- The last of three ramps in a vibrating feeder bowl. Bushes of 8 x 12 mm climb it in single file, clockwise, to the exit ledge.
- Datum: the bowl's axis, at the underside of its floor.
- The wall beside it has an inside radius of 183.1 mm, upright from about 98 to 133 mm. Beside the ramp's last 30°, a rail on the wall's rim carries it on up to about 146 mm and keeps the bushes in.
- The ramp before it lies inside a radius of 168.1 mm and runs beside this one for the first 18°. Its top rises from 100.2 to 104.9 mm there, and bushes cross over on the level.
- The exit ledge begins 180° from the start, with its top at 136 mm.
- The bowl twists by up to 0.2° each way near 50 Hz. Bushes rub along the ramp all day.
- The bowl is stainless steel.
- 12 a year.

Stainless flat bar matches the bowl, welds to it cleanly and stands the rubbing. I roll 3 mm bar on edge into a helix. A ring cut from sheet and pulled up would waste most of the sheet.

The bar is 14.3 mm wide. It fills the step between the wall and the ramp before it, with 0.05 mm left at the wall for the weld and about 0.7 mm at the inner edge. A bush of 12 mm still fits on it crosswise.

Its top starts at 100.5 mm and ends at 136.1 mm, level with the ledge. That is 35.6 mm in half a turn, a slope of 3.7° at the middle of the bar. Over the 18° where the two ramps run side by side, their tops stay within 1 mm of each other, so a bush can be steered across. The wall backs the ramp nearly to its end, so it can be welded along almost its whole length.

The model, in CadQuery:

```python
"""Upper ramp. It starts at z = 0, at half the bar's thickness, which is 99 mm above the underside of the bowl's floor."""

import cadquery as cq

COVER_T = 1.9
BOWL_STEPS = [(150, 0), (150, 52), (170, 59), (170, 89), (185, 94), (185, 133)]  # radius, height
RAMP_T = 3
RAMPS = [(0, 6.2, 69, 300, 15.875), (2, 64, 103.4, 150, 19.05), (4, 99, 134.6, 180, 14.287)]  # step of the bowl, start height, end height, degrees, width


def ramp_helix(k):
    """Radius and pitch of a ramp, which climbs clockwise."""
    step, low, high, angle, width = RAMPS[k]
    return BOWL_STEPS[step][0] - COVER_T - 0.05 - width / 2, (high - low) * 360 / angle


k = 2

radius, pitch = ramp_helix(k)
path = cq.Wire.makeHelix(pitch, pitch * RAMPS[k][3] / 360, radius, lefthand=True)

result = (
    cq.Workplane(cq.Plane(origin=(radius, 0, 0), xDir=(1, 0, 0), normal=path.tangentAt(0)))
    .rect(RAMPS[k][4], RAMP_T)
    .sweep(path, isFrenet=True)
)
```
